Design the removable side of a robot's shoulder fork. Datum: J2 axis (x back, z up) and the fork's mid-plane.

It meets the shoulder 43 mm off mid-plane: M5 threads at (-63.5, -94), (-63.5, -127.5), (13, -114), (25.5, -119); 4 mm pins at (-63.5, -111), (34.5, -122.5). The shoulder's ledge is at z -137.5, rising to -126.5 for x 0 to 54, over the pad of a lifting eye.

The arm's end face turns at 54 mm. A hollow pivot, 73.4 mm across, needs 0.6 mm play; its 90 mm flange seats at 63 mm, with six screws M3 on 82 mm. From the arm an 8 mm pin at radius 52 reaches 60 mm, swinging ±120° from straight down onto two curved buffers, 40 x 6.5 x 5 mm: 3.2 kN, 11 kN in a crash.

A 14 mm harness climbs from the shoulder into the pivot. Its tie mount, at (-21, -65), and an earth lug, at (16, -63), take one M3 screw each. A cover seats at 81 mm on seven screws M3: at (51, -39), (-45, -72), (38, -98), (-14, -131), and on radius 54.5 at 35, 107 and 181° from x toward z. Indoors, 1,500 yearly.

One piece has to carry a bearing pivot, stop the arm and hide a harness, so it is a shaped casting: A356, gravity die cast, hardened to T6, then milled from both sides.

The inner face stands at 55 mm, 1 mm clear of the arm. Behind it a 10 mm web, faced down to 8 mm under the pivot's flange, carries the 74 mm pivot bore. The stop groove is 8.8 mm wide and 5.5 mm deep, which leaves 4.5 mm of web under it. The groove is wider than the buffers so that they can spread when crushed, and about 20 mm of solid metal separates its ends. Outside the groove the cheek's round end leaves a rim of only 4.1 mm, and the buffers lean on it. A crash presses them outward with 11,000 / 56.4 = 195 N/mm, 2.5 mm above the groove's floor, which bends the rim to 195 x 2.5 x 6 / 4.1² = 174 MPa. As cast, A356 yields near 100 MPa; T6 brings about 200, so the castings must be hardened before they are milled.

Outside the web a channel 16 mm deep takes the harness from a window in the foot up to the pivot. Its walls have draft and end in the cover's seat at 81 mm.

The foot is thick, so the M5 heads are sunk in deep wells and clamp only 5.5 mm of metal. The front block is the heaviest place and needs chills; I would section the first castings there.

The part in CadQuery (millimetres):

```python
"""Shoulder cheek. The origin lies on the fork's mid-plane, 345 mm below the J2 axis; the cheek stands on the -y side."""

import math
import cadquery as cq


def polar(d, angles, at=(0, 0)):
    """Points on a circle of diameter d."""
    return [(at[0] + d / 2 * math.cos(math.radians(a)), at[1] + d / 2 * math.sin(math.radians(a))) for a in angles]


def spaced(count, first=0):
    return tuple(first + 360 * k / count for k in range(count))


J2_HEIGHT = 345
J2_LIMITS = (-120, 120)
J2_AT = (0, J2_HEIGHT)
M3, M3_PITCH = 3, 0.5
M5_CLEAR = 5.5  # ISO 273, medium
DRILL_POINT = 140
TAP_RUNOUT = 3  # pitches drilled past a thread
LEAD = 0.5  # lead-in chamfer
SLIP = 0.03  # clearance of the dowel holes
DOWEL_D = 4
PIVOT_PILOT, PIVOT_REACH, PIVOT_FLANGE_D, PIVOT_PCD = 74, 9, 90, 82
STOP_RADIUS, STOP_D, STOP_PLAY, STOP_ANGLE = 52, 8, 0.8, 270
BUFFER_LENGTH = 40
STOP_GROOVE, BUFFER_GAP = 5.5, 0.2
COVER_THREAD = 6.5
CHEEK_R = 60.5
SHOULDER_ROWS = [(177, 82.8, 82.6, 2), (207, 85, 87.5, 2), (232, 85, 91, 2.1), (255, 82, 93, 2.25), (280, 70, 97, 3), (310, 62.5, 101, 5.5), (J2_HEIGHT, CHEEK_R, 106, 9)]
SHOULDER_SIDE, SHOULDER_GAP, SHOULDER_SPLIT, SHOULDER_LEDGE = 81, 55, -43, 207.5
FAR_FLANK = [82.6, 87.5, 91, 92.6, 93.8, 95, 97]  # half widths of those rows at the fixed cheek, which is cast smooth up to its round cover
SADDLE = [(-100, 232), (-84, 251), (-70, 259), (-56, 264), (-42, 265.5), (-27, 263), (-12, 256.5), (12, 242), (50, 217.5), (100, 186)]
SADDLE_HALF, SADDLE_FILLET, SADDLE_BROW = 63.5, 22, 8
SHOULDER_COVER_SCREWS = polar(109, (35, 107, 181), J2_AT) + [(51, 306), (-45, 273), (38, 247), (-14, 214)]
EYE_NOTCH = (0, 54, 218.5)  # cheek and cover step over the pad: from x, to x, up to z
SHOULDER_CHEEK_SCREWS, SHOULDER_DOWELS = [(-63.5, 251), (-63.5, 217.5), (13, 231), (25.5, 226)], [(-63.5, 234), (34.5, 222.5)]
CHEEK_FLANGE = 5.5  # what lies under a cheek screw's head
SHOULDER_WINDOW = [(-29, 225, 5), (6, 225, 5), (6, 239, 5), (-18, 252, 5), (-29, 252, 5)]
SHOULDER_CHANNEL = [(-31, 224.5, 8), (30, 224.5, 8), (54, 393, 46), (-54, 393, 46)]
SHOULDER_CHANNEL_Y, SHOULDER_TIE, SHOULDER_EARTH = -65, (-21, 280), (16, 282)
DRUM_HALF = 54
J2_HUB_Y = DRUM_HALF + 21
J2_PIVOT_Y = -DRUM_HALF - PIVOT_REACH


def ledge(top):
    """Everything above the shoulder's ledge and its eye pad."""
    x0, x1, z1 = EYE_NOTCH
    z0 = SHOULDER_LEDGE
    return [(-105, z0, 9), (x0 - 1, z0, 8.5), (x0 + 8, z1, 12), (x1 - 8, z1, 12), (x1 + 1, z0, 8.5), (105, z0, 9), (105, top, 9), (-105, top, 9)]


def wire(level, outline):
    """An outline of corners (x, z, radius) at that y."""
    corners, edges = [], []
    for before, corner, after in zip(outline[-1:] + outline[:-1], outline, outline[1:] + outline[:1]):
        p, r = cq.Vector(corner[0], level, corner[1]), corner[2]
        a = (cq.Vector(before[0], level, before[1]) - p).normalized()
        b = (cq.Vector(after[0], level, after[1]) - p).normalized()
        half, inward = math.acos(a.dot(b)) / 2, (a + b).normalized()
        corners.append((p + a * (r / math.tan(half)), p + inward * (r / math.sin(half) - r), p + b * (r / math.tan(half))))
    for (start, middle, end), following in zip(corners, corners[1:] + corners[:1]):
        edges.append(cq.Edge.makeThreePointArc(start, middle, end))
        edges.append(cq.Edge.makeLine(end, following[0]))
    return cq.Wire.assembleEdges(edges)


def grown(outline, by):
    """An anticlockwise outline moved outward."""
    out = []
    for before, corner, after in zip(outline[-1:] + outline[:-1], outline, outline[1:] + outline[:1]):
        p = cq.Vector(*corner[:2])
        a, b = (p - cq.Vector(*before[:2])).normalized(), (cq.Vector(*after[:2]) - p).normalized()
        p = p + cq.Vector(a.y + b.y, -a.x - b.x) * (by / (1 + a.dot(b)))
        out.append((p.x, p.y, corner[2] + by * math.copysign(1, a.cross(b).z)))
    return out


def prism(start, end, outline, draft):
    """An outline drawn from start to end along y, widening by the draft angle."""
    far = grown(outline, abs(end - start) * math.tan(math.radians(draft)))
    return cq.Workplane(obj=cq.Solid.makeLoft([wire(start, outline), wire(end, far)], True))


def turned(profile, level, points):
    """Solids of revolution from corners (diameter, height), at points (x, z) of that level; heights count toward -y."""
    tool = cq.Workplane("XZ").polyline([(d / 2, h) for d, h in profile]).close().revolve(360, (0, 0, 0), (0, 1, 0)).val()
    return cq.Workplane("XZ", origin=(0, level, 0)).pushPoints(points).eachpoint(lambda at: tool.moved(at), True)


def disc(level, top, d, at):
    """A round recess from its floor to its top."""
    return cq.Workplane("XZ", origin=(at[0], level, at[1])).circle(d / 2).extrude(level - top)


CONE = 0.5 / math.tan(math.radians(DRILL_POINT / 2))


def tapped(level, points, depth):
    """M3 threads from the -y side."""
    core, deep = M3 - M3_PITCH, depth + TAP_RUNOUT * M3_PITCH
    return turned([(0, 0), (M3, 0), (M3, -depth), (core, -depth), (core, -deep), (0, -deep - CONE * core)], level, points)


def eased(rows, count):
    """Rows at even steps, on curves that pass through the given ones and never overshoot them."""
    steps = [math.dist(a[:3], b[:3]) for a, b in zip(rows, rows[1:])]
    rates = [[(v - u) / h for u, v in zip(a, b)] for a, b, h in zip(rows, rows[1:], steps)]
    slopes = [rates[0], *([2 * p * q / (p + q) if p * q > 0 else 0 for p, q in zip(a, b)] for a, b in zip(rates, rates[1:])), rates[-1]]
    out = []
    for i in range(count):
        s, k = i * sum(steps) / (count - 1), 0
        while k < len(steps) - 1 and s > steps[k]:
            s, k = s - steps[k], k + 1
        t, h = s / steps[k], steps[k]
        out.append([(1 + 2 * t) * (1 - t) ** 2 * a + t * (1 - t) ** 2 * h * p + t * t * (3 - 2 * t) * b + t * t * (t - 1) * h * q for a, b, p, q in zip(rows[k], rows[k + 1], slopes[k], slopes[k + 1])])
    return out


def oval(z, a, b, full, far):
    """A section at height z: half sizes a and b, or far toward +y; full 2 is an ellipse, 7 nearly square."""
    count, points = 48, []
    for c, s in polar(2, spaced(count, -7.5)):
        r = (abs(c) ** full + abs(s) ** full) ** (-1 / full)
        points.append(cq.Vector(a * r * c, (far if s > 0 else b) * r * s, z))
    return cq.Wire.assembleEdges([cq.Edge.makeSpline(points, periodic=True, parameters=list(range(count + 1)))])


def barrel_end(r):
    """Rise and half length of the sections that close a round end."""
    return [(r * math.sin(math.radians(a)), r * math.cos(math.radians(a))) for a in (11, 22, 33, 44, 55, 66, 77, 88)]


def shoulder_rows():
    rows = [(*row, far) for row, far in zip(SHOULDER_ROWS, FAR_FLANK)]
    _, _, b, full, far = rows[-1]
    return eased(rows, 16) + [(J2_HEIGHT + rise, a, b, full, max(far * (1 - (rise / CHEEK_R) ** full) ** (1 / full), J2_HUB_Y)) for rise, a in barrel_end(CHEEK_R)]


skin = cq.Workplane(obj=cq.Solid.makeLoft([oval(*row) for row in shoulder_rows()]))

# Room for the upper arm; the cheeks fall away from the drum so that the arm's flanks pass.
gap = (
    cq.Workplane("XZ", origin=(0, SADDLE_HALF, 0))
    .spline(SADDLE)
    .lineTo(SADDLE[-1][0], 425)
    .lineTo(SADDLE[0][0], 425)
    .close()
    .extrude(2 * SADDLE_HALF)
    .edges("%BSPLINE")
    .fillet(SADDLE_FILLET)
)
for way in (-1, 1):
    rise = -way * (SADDLE_HALF + 1 - (SHOULDER_GAP - 1.5))
    gap = gap.cut(turned([(0, 0), (104, 0), (250, rise), (0, rise)], way * (SHOULDER_GAP - 1.5), [J2_AT]))

fork = skin.cut(gap)
fork = fork.edges().sort(lambda e: e.positionAt(0.5).x)[:3].fillet(SADDLE_BROW)

cheek = fork.intersect(prism(SHOULDER_SPLIT + 1.5, -SHOULDER_SIDE - 1.5, grown(ledge(420), -0.3), -1))

# The cable channel and its window, both drawn out toward the cover.
cheek = cheek.cut(prism(SHOULDER_CHANNEL_Y, -SHOULDER_SIDE - 4, SHOULDER_CHANNEL, 2))
cheek = cheek.cut(prism(SHOULDER_SPLIT + 3, SHOULDER_CHANNEL_Y - 0.5, SHOULDER_WINDOW, 2))

# joint face
joint_face = cq.Workplane("XY").box(170, 4, 75, centered=(True, False, False)).translate((0, SHOULDER_SPLIT, 200))
cheek = cheek.cut(joint_face, clean=False)

# inner face
cheek = cheek.cut(disc(-SHOULDER_GAP, 3 - SHOULDER_GAP, 130, J2_AT), clean=False)

# stop groove, with room for a buffer at each end
groove_width = STOP_D + STOP_PLAY
sweep = math.degrees((STOP_D / 2 + BUFFER_GAP + BUFFER_LENGTH - groove_width / 2) / STOP_RADIUS)
groove_angles = (STOP_ANGLE + J2_LIMITS[0] - sweep, STOP_ANGLE, STOP_ANGLE + J2_LIMITS[1] + sweep)
outer = polar(2 * STOP_RADIUS + groove_width, groove_angles)
inner = polar(2 * STOP_RADIUS - groove_width, groove_angles)
stop_groove = (
    cq.Workplane("XZ", origin=(0, -SHOULDER_GAP, J2_HEIGHT))
    .moveTo(*outer[0])
    .threePointArc(outer[1], outer[2])
    .tangentArcPoint(inner[2], relative=False)
    .threePointArc(inner[1], inner[0])
    .tangentArcPoint(outer[0], relative=False)
    .close()
    .extrude(STOP_GROOVE)
)
cheek = cheek.cut(stop_groove, clean=False)

# dowel holes
dowel_hole, dowel_core = DOWEL_D + SLIP, 3.8
dowel_profile = [(0, 0), (dowel_hole, 0), (dowel_hole, 6), (dowel_core, 6), (dowel_core, 7), (0, 7 + CONE * dowel_core)]
cheek = cheek.cut(turned(dowel_profile, SHOULDER_SPLIT, SHOULDER_DOWELS), clean=False)

# seat of the cover
cover_seat = cq.Workplane("XY").box(130, 4, 210, centered=(True, False, False)).translate((0, -SHOULDER_SIDE - 4, 200))
cheek = cheek.cut(cover_seat, clean=False)

# seat of the pivot and pivot bore
cheek = cheek.cut(disc(J2_PIVOT_Y, SHOULDER_CHANNEL_Y - 1, PIVOT_FLANGE_D + 1, J2_AT), clean=False)
bore_h = 1 - SHOULDER_GAP - J2_PIVOT_Y
bore_profile = [(0, 0), (PIVOT_PILOT, 0), (PIVOT_PILOT, bore_h - LEAD), (PIVOT_PILOT + 2 * LEAD, bore_h), (0, bore_h)]
cheek = cheek.cut(turned(bore_profile, 1 - SHOULDER_GAP, [J2_AT]), clean=False)

# seats of the tie mount and the earth lug
for at in (SHOULDER_TIE, SHOULDER_EARTH):
    cheek = cheek.cut(disc(SHOULDER_CHANNEL_Y + 0.5, SHOULDER_CHANNEL_Y - 1, 19, at), clean=False)

# tie mount and earth threads, pivot threads
cheek = cheek.cut(tapped(SHOULDER_CHANNEL_Y + 0.5, [SHOULDER_TIE, SHOULDER_EARTH], 5.8), clean=False)
cheek = cheek.cut(tapped(J2_PIVOT_Y, polar(PIVOT_PCD, spaced(6), J2_AT), 11), clean=False)

# cheek screw holes
head_y = SHOULDER_SPLIT - CHEEK_FLANGE
head_h = head_y + SHOULDER_SIDE
screw_profile = [(0, head_h), (10, head_h), (10, 0), (M5_CLEAR, 0), (M5_CLEAR, -7), (0, -7 - CONE * M5_CLEAR)]
cheek = cheek.cut(turned(screw_profile, head_y, SHOULDER_CHEEK_SCREWS), clean=False)

# cover threads
cheek = cheek.cut(tapped(-SHOULDER_SIDE, SHOULDER_COVER_SCREWS, COVER_THREAD), clean=False)

result = cheek
```
